Two live contactor poles stand on this part, which insulates them for 660 V from an earthed steel tongue, 70 mm wide, whose face is 8 mm in front of the panel. The datum is the lower of two M8 screws, 50 mm apart up the tongue's centre line. From 15 mm below the datum downward, the steel is 130 mm wide. Heights are from the panel: the poles' feet, 24 mm wide, sit at 66 mm, 58 mm to each side, with M5 screws 2 mm below and 74 mm above; load bars, 20 mm wide, have their front faces at 49 mm, 85 mm to each side, with M8 screws 9 mm below the datum; line bars, 16 × 6 mm with 21 mm eyes and, from 22 to 57 mm, shoulders as wide, pass through 28 mm above, inner faces 67 mm to each side, with M6 bolts at 29.5 mm. It must shift 2 mm either way for setting, beside copper 65 K above the air; tooling for 1,500 a year may cost €15,000.

So many seats at different heights would take long to machine from sheet. A mould at €15,000 adds €10 to each of the first year's 1,500, so I compression-mould the base in phenolic, which does not soften beside hot copper.

Every recess opens toward the panel or away from it, with draft, so the mould needs no side cores. Even the line bars' bolts enter open notches in their 9 mm cleats.

The deck is 10 mm thick and cored from behind. Wells 50.5 mm deep sink the earthed screws far below the live feet, and slots 12.5 mm long in their floors give the 2 mm of setting. Grooves 2 mm deep keep the poles' feet straight, and channels 4 mm deep stop the load bars from swivelling. The line bars' slots are just long enough to pass the eyes. Between line and load bars a wall reaches down to 19 mm from the panel. The hollows behind the lower M5 screws end 7 mm above the datum, which leaves this wall 4.3 mm thick at its rim. If they ended at 10 mm, it would be only 1.3 mm thick there and 17 mm deep, and would chip or fill badly.

The model, in CadQuery:

```python
"""Base.

x runs up from 116 mm below the datum screw, y across from the tongue's centre line, and z out from the panel,
so below and under mean nearer the panel. The steps are for front terminals, which this contactor does without.
"""

from math import radians, tan
import cadquery as cq

DRAFT = 1
SIDES = (-1, 1)
YOKE_T = 8
YOKE_W = 130
FOOT_L, TONGUE_L, TONGUE_W = 101, 189, 70
POLE_Y = 58
BASE_X, BASE_END, BASE_W, BASE_TOP, DECK_T, BASE_BOLTS = 92, 209, 144, 68, 10, (116, 166)
EAR_W, EAR_Z, EAR_FLOOR, WELL_D, WELL_T, STEP_Y, EAR_LIP = 200, 49, 57, 22, 9.5, 87, 4
LOAD_Y = 85
LOAD_W = 20
LOAD_X = 69
LOAD_BOLTS = (82, 107)
BLOW = (168, 126)
BLOW_R = 24
BAR_T = 6
BAR_Y = 13
JOGGLE = 4
LINE_X, LINE_Y, EYE_D = BLOW[0] - BLOW_R, POLE_Y + BAR_Y - JOGGLE, 21
CLEAT_W = 23
CLEAT_T = 9
CLEAT_Z = 22
CLEAT_NOTCH = 34
POST_X = 117
POST_T = 10
POST_W = 24
HORN_T = 5
HORN_SCREWS = (114, 190)
GROOVE = 2
HORN_X = POST_X + POST_T


def span(x0, x1, y0, y1, r=0):
    """Sketches a rectangle by its sides."""
    sketch = cq.Sketch().push([((x0 + x1) / 2, (y0 + y1) / 2)]).rect(abs(x1 - x0), abs(y1 - y0)).reset()
    return sketch.vertices().fillet(r).reset() if r else sketch


def drafted(z, height, spans, taper=DRAFT):
    """Extrudes sketches from level z, narrowing along the way."""
    return cq.Workplane("XY", origin=(0, 0, z)).placeSketch(*spans).extrude(height, taper=taper)


def cored(d, depth, z, places):
    """Moulded holes, d across at their far end."""
    draft = 0.6 * DRAFT
    return (
        cq.Workplane("XY", origin=(0, 0, z))
        .pushPoints(places)
        .circle(d / 2 + depth * tan(radians(draft)))
        .extrude(depth, taper=draft)
    )


bar_y = LINE_Y + BAR_T / 2
blocks = (  # from, to, width, corner, underside
    (BASE_X, BASE_END, BASE_W, 5, 36),  # deck
    (BASE_X, TONGUE_L - 4, TONGUE_W - 4, 5, YOKE_T),  # plinth
    (BASE_X, FOOT_L - 1, YOKE_W, 2, YOKE_T),  # heel
    (BASE_X, 126, BASE_W, 5, 22),  # skirt
    (BASE_X, 140, EAR_W, 6, EAR_Z - EAR_LIP),  # ears for the load bars
    (119, 160, EAR_W, 8, 39),  # steps for front terminals
    (119, 128, EAR_W, 0, 19),  # barrier between line and load
)

# with a notch for the line bar's bolt
cleat_y = -CLEAT_T - (EAR_FLOOR - CLEAT_NOTCH) * tan(radians(DRAFT))
notch = (
    cq.Sketch()
    .polygon([(-3.7, CLEAT_Z), (3.7, CLEAT_Z), (3.4, CLEAT_NOTCH), (-3.4, CLEAT_NOTCH), (-3.7, CLEAT_Z)])
    .vertices(">Y")
    .fillet(3)
    .reset()
)
cleat = drafted(
    EAR_FLOOR, CLEAT_Z - EAR_FLOOR, [span(-CLEAT_W / 2, CLEAT_W / 2, cleat_y, 0)], DRAFT / 2
).cut(cq.Workplane("XZ").placeSketch(notch).extrude(2 * CLEAT_T))

p = cq.Workplane("XY")
for x0, x1, w, r, z in blocks:
    p = p.union(drafted(BASE_TOP, z - BASE_TOP, [span(x0, x1, -w / 2, w / 2, r)]))

p = p.cut(drafted(BASE_TOP, EAR_FLOOR - BASE_TOP, [span(135, 163, s * (bar_y - 6), s * EAR_W) for s in SIDES]))
p = p.cut(
    cq.Workplane("XY", origin=(0, 0, BASE_TOP))
    .pushPoints([(LOAD_BOLTS[1], s * LOAD_Y) for s in SIDES])
    .circle(WELL_D / 2)
    .extrude(EAR_FLOOR - BASE_TOP, taper=DRAFT)
)

# grooves keep the poles' feet straight
p = p.cut(drafted(BASE_TOP, -GROOVE, [
    span(x0, x1, s * POLE_Y - POST_W / 2 - 0.3, s * POLE_Y + POST_W / 2 + 0.3)
    for s in SIDES
    for x0, x1 in ((HORN_SCREWS[0] - 10, HORN_X + HORN_T), (HORN_SCREWS[1] - 11, BASE_END + 2))
]))

# grooves that would seat the bars of front terminals
p = p.cut(drafted(EAR_FLOOR, -GROOVE, [
    span(LINE_X - 6, LINE_X + 6, s * bar_y, s * (STEP_Y + 7)) for s in SIDES
]))

# channels keep the load bars from swivelling
p = p.cut(drafted(EAR_Z - EAR_LIP, EAR_LIP, [
    span(LOAD_X, LOAD_BOLTS[1] + 12, s * LOAD_Y - LOAD_W / 2 - 0.3, s * LOAD_Y + LOAD_W / 2 + 0.3)
    for s in SIDES
]))

# wells for the earthed bolts, whose tips stay short of the panel
p = p.cut(
    cq.Workplane("XY", origin=(0, 0, BASE_TOP))
    .pushPoints([(x, 0) for x in BASE_BOLTS])
    .circle(WELL_D / 2)
    .extrude(YOKE_T + WELL_T - BASE_TOP, taper=DRAFT)
)

# cored from below
cores = [
    span(x0, x1, s * y0, s * y1, 3)
    for s in SIDES
    for x0, x1, y0, y1 in ((99, 123, 36, 67), (132, 161, 36, 58), (167, 202, 36, 67), (98, 179, 15, 27), (124, 131, 73, 95))
]
cores += [span(132, 150, -11, 11, 3), span(188, 202, -31, 31, 3)]
p = p.cut(drafted(YOKE_T, BASE_TOP - DECK_T - YOKE_T, cores))

# nut pockets under the steps
p = p.cut(drafted(30, EAR_Z - 30, [
    span(LINE_X - 18 / 2, LINE_X + 18 / 2, s * STEP_Y - 14 / 2, s * STEP_Y + 14 / 2, 3) for s in SIDES
]))

# slots that pass the line bars' eyes and hold their shoulders
slot_l, slot_w = EYE_D + 1, BAR_T + 2.5
p = p.cut(drafted(30, BASE_TOP - 30, [
    span(LINE_X - slot_l / 2, LINE_X + slot_l / 2, s * bar_y - slot_w / 2, s * bar_y + slot_w / 2, 1)
    for s in SIDES
], DRAFT / 2))

for s in SIDES:
    p = p.union(cleat.rotate((0, 0, 0), (0, 0, 1), 90 - 90 * s).translate((LINE_X, s * LINE_Y, 0)))

# slots to set the base up or down the tongue
p = p.cut(
    cq.Workplane("XY", origin=(0, 0, YOKE_T))
    .pushPoints([(x, 0) for x in BASE_BOLTS])
    .slot2D(12.5, 9)
    .extrude(WELL_T, taper=DRAFT)
)

p = p.cut(cored(9, EAR_FLOOR - EAR_Z, EAR_Z, [(LOAD_BOLTS[1], s * LOAD_Y) for s in SIDES]))
p = p.cut(cored(6, EAR_FLOOR - EAR_Z, EAR_Z, [(LINE_X, s * STEP_Y) for s in SIDES]))
p = p.cut(cored(6, DECK_T, BASE_TOP - DECK_T, [(x, s * POLE_Y) for s in SIDES for x in HORN_SCREWS]))

result = p
```
